Back half of the tilting camera housing on a palm-sized quadcopter. Datum: the tilt axis, with y along the line of sight and z up when the camera is level.

- Front shell: meets it at y 0, where the outline is 15.4 wide and 17.2 high, with half collars 5.6 across reaching x ±7.95. It has pilots 3.1 deep for 1.2 x 6 thread-forming screws at x ±5.4, z ±6.0.
- Camera module: 8 mm square, rear face at y 0.6. It must be pressed forward without rattle.
- Its flex, 6 wide, leaves at the bottom, slanting rearward when the camera is level, and swings forward in the housing as it tilts.
- Fork: side faces at x ±8.1, rear wall 10.4 behind the axis. The housing turns 90°, lens downward.
- Screws may not stand proud.

Needed: 200,000 a year, from a mould without slides.

The fork's rear wall sets the depth: the shell is half an ellipse reaching 10.1 behind the axis, so it passes the wall with 0.3 to spare as it turns. It is moulded in ABS with 1.1 mm walls and drawn straight back along the line of sight.

Four bosses, 4.3 across, meet those of the front shell. The screw heads sit in recesses 2.5 across with their seats at y -3.4, so 2.6 mm of each 6 mm screw bites in the front shell, short of the pilot's 3.1.

A 2.4 mm post ends 1.4 behind the module. A 2 mm foam pad between them is squeezed by 30 % and keeps the module forward despite the tolerances of the shells.

The underside is slotted 6.5 wide, back to y -3.2, so the flex can swing. Half collars complete those of the front shell and leave 0.15 to each side of the fork.

CAD program (build123d, mm):

```python
"""Camera rear shell."""

import math
from build123d import *

WALL = 1.0
DRAFT = 1.0
LEAST_DRAFT = 0.6  # on posts, ribs and deep walls
SHUT_OFF = 4  # lean of the edges along which cavity and core close on each other
POD_HALF, POD_HIGH, POD_FRONT, POD_REAR, POD_EDGE_R = 7.7, 8.6, 7.2, 10.1, 1.1
POD_WALL, POD_COLLAR_D, POD_COLLAR_X = 1.1, 5.6, 7.95
FLEX_W = 6
FLEX_SLOT = (-3.2, 4.6)
POD_SCREW_X, POD_SCREW_Z, POD_RECESS_D, POD_SCREW_SEAT = 5.4, 6.0, 2.5, 3.4
POD_BOSS_D = (4.3, 3.7)
POD_CLEAR_D = 1.35
CAMERA_W = 8
CAMERA_Y = (0.6, 4)
FOAM_SQUEEZE = 0.3
CAMERA_POST_D = 2.4
CAMERA_FOAM = (5, 2)


def tan(degrees):
    return math.tan(math.radians(degrees))


def rib(x0, x1, y0, y1, tip, root, draft=LEAST_DRAFT):
    """A rib of this plan at its tip, which thickens toward its root."""
    grow = abs(root - tip) * tan(draft)
    with BuildPart() as wall:
        for z, more in ((tip, 0), (root, 2 * grow)):
            with BuildSketch(Plane.XY.offset(z)):
                with Locations(((x0 + x1) / 2, (y0 + y1) / 2)):
                    Rectangle(abs(x1 - x0) + more, abs(y1 - y0) + more)
        loft(ruled=True)
    return wall.part


def post(x, y, d, tip, root, draft=LEAST_DRAFT):
    """A round post of diameter d at its tip, which thickens toward its root."""
    return Solid.make_cone(d / 2, d / 2 + abs(root - tip) * tan(draft), abs(root - tip), Plane((x, y, tip), z_dir=(0, 0, root - tip)))


def pin(x, y, d, z0, z1):
    return Solid.make_cylinder(d / 2, abs(z1 - z0), Plane((x, y, min(z0, z1))))


def axle(d, x0, x1, y=0.0, z=0.0):
    return Solid.make_cylinder(d / 2, abs(x1 - x0), Plane((min(x0, x1), y, z), z_dir=(1, 0, 0)))


def barrel(way, wall=0.0):
    """The barrel of the front (1) or rear (-1) shell, drawn on past the seam."""
    half, lean = POD_HALF - wall, 2 * POD_REAR * tan(DRAFT) * way
    with BuildPart() as drum:
        with BuildSketch(Plane.YZ):
            Ellipse((POD_FRONT if way > 0 else POD_REAR) - wall, POD_HIGH - wall)
        extrude(amount=half + 1, both=True)
        with BuildSketch():
            Polygon((half + lean, -2 * POD_REAR), (half - lean, 2 * POD_REAR), (lean - half, 2 * POD_REAR), (-half - lean, -2 * POD_REAR), align=None)
        extrude(amount=POD_REAR, both=True, mode=Mode.INTERSECT)
        if not wall:
            fillet([e for e in drum.edges() if e.geom_type != GeomType.LINE], POD_EDGE_R)
    return drum.part


ALONG_Y = Rot(-90, 0, 0)  # lays z along y
POD_SCREWS = [(s * POD_SCREW_X, t * POD_SCREW_Z) for s in (1, -1) for t in (1, -1)]


def flex_slot(way, more=0.0):
    """A shell's part of the slot in the pod's underside, in which the flex swings as the pod tilts."""
    half = FLEX_W / 2 + 0.25 + more
    return ALONG_Y * rib(-half, half, CAMERA_W / 2 + 0.3, POD_HIGH + 1 + more, FLEX_SLOT[way > 0] + way * more, -way, SHUT_OFF)


def camera_shell(way, outside=()):
    """What both shells share: half a barrel with half collars, four bosses and the slot for the flex."""
    with BuildPart() as bosses:
        add([ALONG_Y * post(x, z, POD_BOSS_D[way > 0], -way, way * POD_REAR) for x, z in POD_SCREWS])
        add(barrel(way, WALL / 2), mode=Mode.INTERSECT)
    with BuildPart() as shell:
        add(barrel(way))
        for shape in outside:
            add(shape)
        add(axle(POD_COLLAR_D, -POD_COLLAR_X, POD_COLLAR_X))
        add(barrel(way, POD_WALL), mode=Mode.SUBTRACT)
        add(bosses.part)
        add(flex_slot(way), mode=Mode.SUBTRACT)
        split(bisect_by=Plane.XZ, keep=Keep.BOTTOM if way > 0 else Keep.TOP)
    return shell.part


with BuildPart() as shell:
    add(camera_shell(-1))
    add(ALONG_Y * post(0, 0, CAMERA_POST_D, CAMERA_Y[0] - CAMERA_FOAM[1] * (1 - FOAM_SQUEEZE), WALL / 2 - POD_REAR))  # presses the module forward into the front shell through a foam pad
    for x, z in POD_SCREWS:
        add(ALONG_Y * post(x, z, POD_RECESS_D, -POD_SCREW_SEAT, -POD_REAR), mode=Mode.SUBTRACT)
        add(ALONG_Y * pin(x, z, POD_CLEAR_D, -POD_REAR, 1), mode=Mode.SUBTRACT)

result = shell.part
```
